A robot bust needs soft skin from its plinth up to the base of its neck. It must look like a person's shoulders from the front and sides, and follow a neck that turns 45° each way, nods 45° back and 25° forward, and tilts 20° to each side.

Measure from the neck's axis at the plinth's top. A rigid shell carries the skin. At its foot the shell is about 197 mm wide and reaches 52 mm forward and 77 mm back. The skin is bonded to it, but the shell stops about 22 mm below the neck seam at the throat and 12 mm below it at the nape.

The neck's own skins are 3.5 mm thick and are bonded on along a plane seam. It crosses the axis at 65.6 mm height and rises 1 in 5 to the rear. The turning drive gives 1.8 N m continuously, and all the skin together may take about 1.1 N m of it. Indoor use, ten a year.

The skin has to stretch with a small drive, so softness decides the material: rubber cast with a soluble filler that is washed out to leave pores. At under 0.09 MPa at twice its length, a strip 10 mm wide and 3.5 mm thick pulls with about 3 N. The torque of the whole neck remains to be tested.

Apart from a furrow at the throat it is 3.5 mm thick, like the neck's skins that it is bonded to, and its inside follows the shell. Both ends are open, so the mould's core can leave. At this volume a weighed charge in an open mould is enough; air and excess escape along the lower edge.

The outside is 204 mm wide with softly rounded ends. Collarbones stand up to 2.4 mm proud, and fade toward the sides. At the throat the upper edge lies in a furrow 0.8 mm deep, which makes the bonded seam read as a crease of the neck.

The part in build123d (millimetres):

```python
"""Shoulder skin. The origin lies between the pupils, 126 ahead of the neck's axis and 227 above the plinth's top; -Y is forward, Z up."""

import math
from bisect import bisect
from functools import cache
from build123d import *

PUPILS = Vector(0, -126, 347)  # origin of the head's frame
PLINTH_H = 120
SKIN = 3.5
CROWN = (25, 85)  # the skull rounds off from this height, over this much
CHIN = (-86, 36)  # and the jaw from this height down
HEAD_ROWS = [  # z, front, widest at y, back, half width, fullness of the front
    (-125, 0, 50, 110, 32, 2.0),
    (-105, 0, 56, 115, 42, 2.05),
    (-86, 1, 63, 125, 54, 2.1),
    (-68, -4, 69, 140, 63, 2.2),
    (-48, -7.5, 74, 160, 68, 2.3),
    (-25, -7, 79, 178, 71, 2.4),
    (0, -7, 84, 186, 72, 2.35),
    (25, -12, 88, 190, 74, 2.15),
    (60, -10, 88, 190, 75, 2.0),
    (115, -6, 86, 190, 74, 2.0),
]
NECK_ROWS = [  # z, front, back, half width
    (-200, 94, 196, 55),
    (-168, 84, 189, 55),
    (-145, 73, 183, 55),
    (-122, 59, 178, 56),
    (-95, 50, 176, 57),
    (-65, 49, 180, 58),
    (-35, 50, 188, 59),
    (0, 55, 176, 55),
]
SHOULDER_HALF = 102
SHOULDER_RIDGE = 160  # y of the ridge
SHOULDER_BACK = 207
SHOULDER_ROWS = [  # x, height of the ridge above the plinth, front, fullness of the chest
    (0, 82, 70, 1.8),
    (50, 78, 73, 1.9),
    (80, 68, 77, 2.0),
    (102, 64, 81, 2.0),
    (130, 63, 88, 2.0),
]
JAW_BLEND, NECK_BLEND, SHOULDER_EDGE = 12, 16, 8
SEAM_Y, SEAM_Z, SEAM_SLOPE = 128, -161, 0.2  # the seam's plane rises toward the nape
THROAT_CREASE = (0.8, 2.5)  # depth and half width of the furrow that the seam lies in
COLLARBONE = [(0, -188, 0), (8, -186, 0.6), (20, -183, 2.4), (45, -177, 2.2), (75, -171, 1.4), (100, -169, 0)]  # x, z, height
COLLARBONE_HALF = 6.5
EYE_X = 31.5
EYE_Y = 13
LID_BULGE = 17  # radius of the skin over the eyeball
LID_FOLDS = [(10.2, -1 / 42, 0.9), (-10.5, 1 / 48, 0.45)]  # creases over and under the eye: z, bow, depth
MOUTH_Z = -69.5
NOSE_ROWS = [  # z, height above the face, half width
    (-52, 0, 5),
    (-48.5, 2.5, 5),
    (-45.5, 8.5, 7),
    (-41.5, 17, 9.5),
    (-35.5, 21.5, 11),
    (-29, 20, 11),
    (-18, 13, 9.5),
    (-6, 6, 8.5),
    (3, 2.5, 9),
    (16, 0, 10),
]
NOSE_WING = (10, -38.5, 7.5, 7, 10)  # x, z, half width, half height, height
BONES = [  # swellings and hollows that the skull has too: x, z, half width, half height, height
    (26, 2.5, 18, 11, -6),  # eye socket
    (34, 18, 22, 8, 3),  # brow ridge
    (42, -24, 18, 16, 2.5),  # cheekbone
    (0, -103, 19, 11, 3),  # chin
]
CORE = [  # those of the skull and the skin's inside alone
    (0, -30, 10, 13, 12),  # the nose's bone
    (0, -56, 8, 9, -1.4),  # under the philtrum, the fold of the lip and the brows
    (0, -87, 20, 8, -1.2),
    (22, 14, 12, 8, -0.6),
    (27, -68, 7, 7, -2.8),  # a pad round the mouth's corner
]
FLESH = [  # and those of the skin alone
    (5, -65, 11, 4.5, 2.3),  # upper lip
    (0, -56, 3, 6, -1),  # philtrum
    (6, -76, 11, 5, 4.2),  # lower lip
    (0, -86, 14, 4.5, -1.2),  # fold under the lip
    (28, -68, 4.5, 4.5, -1.6),  # corner of the mouth
    (33, -46, 12, 15, 2.2),  # cheek
    (20, -39, 3.5, 8, -1),  # fold beside the nose
]


def read(rows, at):
    """A table's row at any value of its first column, on a smooth curve through the rows."""
    k = min(max(bisect(rows, (at,)) - 1, 0), len(rows) - 2)
    before, a, b, after = rows[max(k - 1, 0)], rows[k], rows[k + 1], rows[min(k + 2, len(rows) - 1)]
    step = b[0] - a[0]
    t = min(max((at - a[0]) / step, 0), 1)
    ease, lead, lag = t * t * (3 - 2 * t), t * (1 - t) ** 2 * step / (b[0] - before[0]), t * t * (t - 1) * step / (after[0] - a[0])
    return [q + (r - q) * ease + (r - p) * lead + (s - q) * lag for p, q, r, s in zip(before[1:], a[1:], b[1:], after[1:])]


def blend(a, b, radius):
    """The lesser of two distances, rounded where they meet."""
    return min(a, b) - max(1 - abs(a - b) / (2 * radius), 0) ** 3 * radius / 3


def frontness(y):
    """1 on the chest and throat, fading to 0 at the sides of the neck."""
    return math.sin(min(max((SEAM_Y + 12 - y) / 45, 0), 1) * math.pi / 2) ** 2


def beyond_bust(x, y, z):
    """About how far a point lies outside the blended head, neck and shoulders."""
    x = abs(x)
    front, middle, back, half, full = read(HEAD_ROWS, z)
    across = math.hypot(x / half, (y - middle) / (back - middle)) if y > middle else ((x / half) ** full + ((middle - y) / (middle - front)) ** full) ** (1 / full)
    ends = max(z - CROWN[0], 0) / CROWN[1] + (max(CHIN[0] - z, 0) / CHIN[1]) ** 2.4
    head = (math.hypot(across, ends) - 1) * half / (1 + 2 * max(CHIN[0] - z, 0) ** 2 / CHIN[1] ** 2)
    front, back, half = read(NECK_ROWS, z)
    neck = (math.hypot(x / half, (2 * y - front - back) / (back - front), max(z, 0) / 40) - 1) * half
    high, front, full = read(SHOULDER_ROWS, x)
    deep = (y - SHOULDER_RIDGE) / (SHOULDER_BACK - SHOULDER_RIDGE) if y > SHOULDER_RIDGE else (SHOULDER_RIDGE - y) / (SHOULDER_RIDGE - front)
    shoulders = ((deep**full + (max(z + PUPILS.Z - PLINTH_H, 0) / high) ** full) ** (1 / full) - 1) * high
    level, high = read(COLLARBONE, x)
    collarbone = high * math.exp(-(((z - level) / COLLARBONE_HALF) ** 2)) * frontness(y)
    return -blend(collarbone - blend(blend(head, neck, JAW_BLEND), shoulders, NECK_BLEND), SHOULDER_HALF - x, SHOULDER_EDGE)


def under_skin(x, y, z, depth):
    """Zero at that depth under the skin."""
    here = beyond_bust(x, y, z)
    if not depth:
        return here + THROAT_CREASE[0] * frontness(y) * math.exp(-abs(z - SEAM_Z - SEAM_SLOPE * (y - SEAM_Y)) / THROAT_CREASE[1])
    return here + depth * math.hypot(beyond_bust(abs(x) + 1, y, z) - here, beyond_bust(x, y + 1, z) - here, beyond_bust(x, y, z + 1) - here)


def swell(x, z, spots):
    return sum(h * math.exp(-(((side * x - u) / w) ** 2) - ((z - v) / t) ** 2) for u, v, w, t, h in spots for side in ((1, -1) if u else (1,)))


def featured(x, y, z, depth):
    """A point of the plain head, moved forward by the features of the face."""
    if y > 60 or z < -125:
        return x, y, z
    share = 1 if y < 30 else math.cos((y - 30) * math.pi / 60) ** 2
    high, half = read(NOSE_ROWS, z)
    y -= share * swell(x, z, BONES)
    if depth:
        return x, y - share * swell(x, z, CORE), z
    u, v, w, t, h = NOSE_WING
    ridge = max(high, 0) * math.exp(-((x / half) ** 2) * 0.55 - (x / half) ** 4 * 0.25)
    wing = h * math.exp(-((((x - u) / w) ** 2 + ((z - v) / t) ** 2) ** 1.35))
    parting = swell(x, z, [(8, MOUTH_Z, 12, 2.2, -2)])
    y -= share * ((ridge**3 + wing**3) ** (1 / 3) + swell(x, z, FLESH) + parting)
    off = math.hypot((x - EYE_X + 1) * 0.9, z * 0.9) / LID_BULGE
    folds = sum(swell(x, z - bow * (x - EYE_X) ** 2, [(EYE_X, level, 14, 1.7, deep)]) for level, bow, deep in LID_FOLDS)
    return x, blend(y, EYE_Y - LID_BULGE * (1 - off**2 / 2 - off**4 / 6), 4.5) + folds, z


def ring(field, y, z, slope, droop, bearings, depth):
    """Points round the bust, seen from (0, y, z). The section rises to the rear by slope, and droops in front, under the chin."""
    half, reach = [], 70
    for bearing in bearings:
        u, v = math.sin(bearing), -math.cos(bearing)
        w = slope * v - droop * ((1 - v) / 2) ** 3
        outside = lambda r: field(r * u, y + r * v, z + r * w, depth)
        near, far = reach, reach
        while near > 0 and outside(near) > 0:
            near, far = near - 2, near
        while outside(far) <= 0:
            near, far = far, far + 2
        for _ in range(2):
            a, b = outside(near), outside(far)
            reach = near + (far - near) * a / (a - b or 1)
            near, far = (near, reach) if outside(reach) > 0 else (reach, far + 1e-6)
        half.append(featured(reach * u, y + reach * v, z + reach * w, depth))
    return half[::-1] + [(-x, y, z) for x, y, z in half[1:-1]]


def shoulder_rings(depth, rows=28, count=56):
    """Sections from the plinth's top to the seam."""
    bearings = [math.pi * t + 0.22 * math.sin(2 * math.pi * t) for t in (k / count for k in range(count + 1))]
    foot = PLINTH_H - PUPILS.Z
    rises = [1 - 0.6 * (1 - k / rows) ** 2 - 0.4 * (1 - k / rows) for k in range(rows + 1)]
    return [ring(under_skin, SEAM_Y, foot + (SEAM_Z - foot) * t, SEAM_SLOPE * t, 0, bearings, depth) for t in rises]


def lofted(rings):
    """A smooth solid through closed loops of points."""
    return Solid.make_loft([Wire([Edge.make_spline(points, periodic=True, parameters=list(range(len(points) + 1)))]) for points in rings])


@cache
def shoulder_form(depth):
    return lofted(shoulder_rings(depth, 14, 32) if depth else shoulder_rings(0))


outside, inside = shoulder_form(0), shoulder_form(SKIN)
with BuildPart() as skin:
    add(outside)
    add(inside, mode=Mode.SUBTRACT)

result = skin.part
```
